- Holds the middle of a rubber curtain against the wall between the loading space and the wet chamber of a wafer grinder, and keeps fingers out of the gap under the wall.
- Datum: the chuck's face (z 0) and the machine's centreline.
- Curtain: 2 mm thick, z 1.5 to 148, flat on the wall's front.
- Wall: M5 threads at x ±90, z 130.
- Neighbouring plates begin at x ±118.5.
- Wafers up to 0.725 mm thick pass beneath on the chuck. A deck 6 mm below the chuck's face travels with them.
- The gap over the deck should be 12 mm or less.
- Water on the front must drip off, not run back to the curtain.
- 50 a year.

The lower edge has two limits: clear of the wafer, and no more than 12 mm above the deck. I put it at z 5. That leaves 4.3 mm over a 0.725 mm wafer and 11 mm over the deck. The curtain hangs 3.5 mm lower and narrows the way for spray.

The plate is 2 mm 304 sheet, 235 mm wide, which leaves 1 mm to each neighbour. It reaches up to the curtain's top edge, so it covers the rubber over nearly its whole height. Two M5 screws near the top hold it and press the rubber there; further down the plate only keeps it from swinging forward.

The bottom 9 mm is bent forward at 45°. Water leaves the lip in front of the curtain and falls on the deck, and the bend stiffens the long free edge. One laser-cut blank with a single bend needs no tooling.

CAD program (build123d, mm):

```python
"""Middle splash plate. Here z 0 is the floor, and the chuck's face lies at z 900; y runs from the machine's front to its rear."""

import math
from typing import NamedTuple
from build123d import *

X, Y, Z = Vector(1, 0, 0), Vector(0, 1, 0), Vector(0, 0, 1)


def both(half, middle=0):
    return middle - half, middle + half


def grid(xs, ys, zs):
    """Every point of the given x, y and z; each is one number or several."""
    xs, ys, zs = (v if isinstance(v, (tuple, list, range)) else [v] for v in (xs, ys, zs))
    return [Vector(x, y, z) for x in xs for y in ys for z in zs]


def seen_from(place, point):
    """A point of a module, in the frame that the module stands in."""
    return (place * Pos(point)).position


class Screws(NamedTuple):
    """A pattern of screws: where their threads begin, the way they point, and what their heads clamp."""

    at: list
    way: Vector
    d: float
    length: float
    grip: float
    standard: str = "ISO4762"

    def on(self, *places):
        return self._replace(at=[seen_from(place, p) for place in places for p in self.at], way=seen_from(places[0], self.way) - places[0].position)


BUTTON = "ISO7380"
CLEARANCE = {3: 3.4, 4: 4.5, 5: 5.5, 6: 6.6, 8: 9, 10: 11, 16: 17.5}
CAP_HEAD = {3: (5.5, 2.5, 6.5), 4: (7, 3, 8), 5: (8.5, 4, 10), 6: (10, 5, 11), 8: (13, 6, 15), 10: (16, 8, 18), 16: (24, 14, 26)}  # head, key, counterbore
SHEET = 1.5
WET_T = 2
PARTITION_Y = 488
PARTITION_Z = 905
CURTAIN_Z, SPLASH_SEAM_X = (901.5, 1048), 118
SPLASH_SCREWS = Screws(grid(both(137), PARTITION_Y + WET_T, (926, 1030)) + grid(both(90), PARTITION_Y + WET_T, 1030), Y, 5, 10, 3 * WET_T, BUTTON)
ADD, CUT = Mode.ADD, Mode.SUBTRACT
FRAMES = {"x": (Plane.YZ, X), "y": (Plane.XZ, Y), "z": (Plane.XY, Z)}


def outline(points):
    """A sketch through (u, v) or (u, v, corner radius)."""
    with BuildSketch() as sketch:
        Polygon(*[p[:2] for p in points], align=None)
        for radius in sorted({p[2] for p in points if len(p) > 2 and p[2]}):
            rounded = [p[:2] for p in points if p[2:] == (radius,)]
            fillet([v for v in sketch.vertices() if any(math.dist(p, (v.X, v.Y)) < 1e-5 for p in rounded)], radius)
    return sketch.sketch


def prism(axis, profile, ends, mode=ADD):
    """Extrudes a profile along an axis; it lies in (y, z), (x, z) or (x, y)."""
    plane, way = FRAMES[axis]
    sketch = outline(profile) if isinstance(profile, list) else profile
    extrude(Pos(way * min(ends)) * (plane * sketch), abs(ends[1] - ends[0]), dir=way, mode=mode)


def pointing(points, way):
    return [Location(Plane(Vector(p), z_dir=way)) for p in points]


def rods(points, way, d, length, mode=ADD):
    with Locations(*pointing(points, way)):
        Cylinder(d / 2, length, align=(Align.CENTER, Align.CENTER, Align.MIN), mode=mode)


def drill(points, way, d, depth):
    rods(points, way, d, depth, CUT)


def clear(screws, sunk=0):
    """Clearance holes, with counterbores if the heads are sunk."""
    drill(screws.at, -screws.way, CLEARANCE[screws.d], screws.grip)
    if sunk:
        drill([p - screws.way * screws.grip for p in screws.at], -screws.way, CAP_HEAD[screws.d][2], sunk)


def folded(axis, path, ends, t=SHEET):
    """Sheet bent along a path, lying to its left. The inner radius is t, or a point's third number."""
    points = [Vector(*p[:2]) for p in path]
    ways = [(b - a).normalized() for a, b in zip(points, points[1:])]
    near, far = [], []
    for given, p, before, after in zip(path, points, ways[:1] + ways, ways + ways[-1:]):
        q = p + Z.cross(before + after) * (t / (1 + before.dot(after)))
        inner, turn = given[2] if len(given) > 2 else t, round(before.cross(after).Z, 6)
        radii = (inner + t, inner) if turn > 0 else (inner, inner + t) if turn < 0 else (0, 0)
        near.append((p.X, p.Y, radii[0]))
        far.append((q.X, q.Y, radii[1]))
    prism(axis, near + far[::-1], ends)


xs = both(SPLASH_SEAM_X - 0.5)

back = PARTITION_Y - WET_T
with BuildPart() as plate:
    folded("x", [(back - 9, PARTITION_Z), (back, PARTITION_Z + 9), (back, CURTAIN_Z[1])], xs, WET_T)
    clear(SPLASH_SCREWS)

result = plate.part
```
